- Two of these stiffen a thin sheet shelf from below, on a mobile robot's goods rack.
- Datum: middle of the shelf's length, at its underside.
- The shelf is 760 mm long, and the rib may not show beyond it. It has holes for M6 screws 361 mm to each side of the middle, with lock nuts to be tightened from below.
- Holes for a tool pass through the shelf; their edge is 17 mm from the rib's centre line.
- Free height below: 70 mm.
- Load on each rib: half of 80 kg, spread along it or at worst all in the middle. It should sag by no more than 5 mm.
- 1,000 a year; no money for a special die.

A stock channel, sawn and drilled, is all this needs. In 6063-T6 with 25 mm sides and 3 mm walls it lies with its back against the shelf and its legs down.

Half of 80 kg is 392 N. Spread over the 722 mm between the screws it makes 35 N m, which gives 43 MPa at the tips of the legs and 2.2 mm of sag. All of it in the middle doubles the stress to 85 MPa, with 3.5 mm of sag. Both stay within the limits.

The open side faces down so that the nuts can be reached: the 19 mm between the legs takes an M6 lock nut and a slim socket. At 25 mm wide the rib keeps 4.5 mm from the tool holes. It is 746 mm long, so it ends 7 mm inside the shelf and leaves 12 mm beyond the centre of each 7 mm screw hole.

The part in CadQuery (millimetres):

```python
"""Shelf rib. A channel along x, with its back on z = 0, the shelf's underside; z points down."""

import cadquery as cq

PROFILE = 38
RACK_L = 760
POST_X = (RACK_L - PROFILE) / 2
SHELF_HOLE_D = 7
RIB_W = 25
RIB_H = 25
RIB_T = 3
RIB_L = 746

channel = (
    cq.Workplane("XY")
    .box(RIB_L, RIB_W, RIB_H, centered=(True, True, False))
    .cut(
        cq.Workplane("XY", origin=(0, 0, RIB_T))
        .box(RIB_L, RIB_W - 2 * RIB_T, RIB_H, centered=(True, True, False))
    )
)
holes = (
    cq.Workplane("XY")
    .pushPoints([(-POST_X, 0), (POST_X, 0)])
    .circle(SHELF_HOLE_D / 2)
    .extrude(RIB_H)
)

result = channel.cut(holes)
```
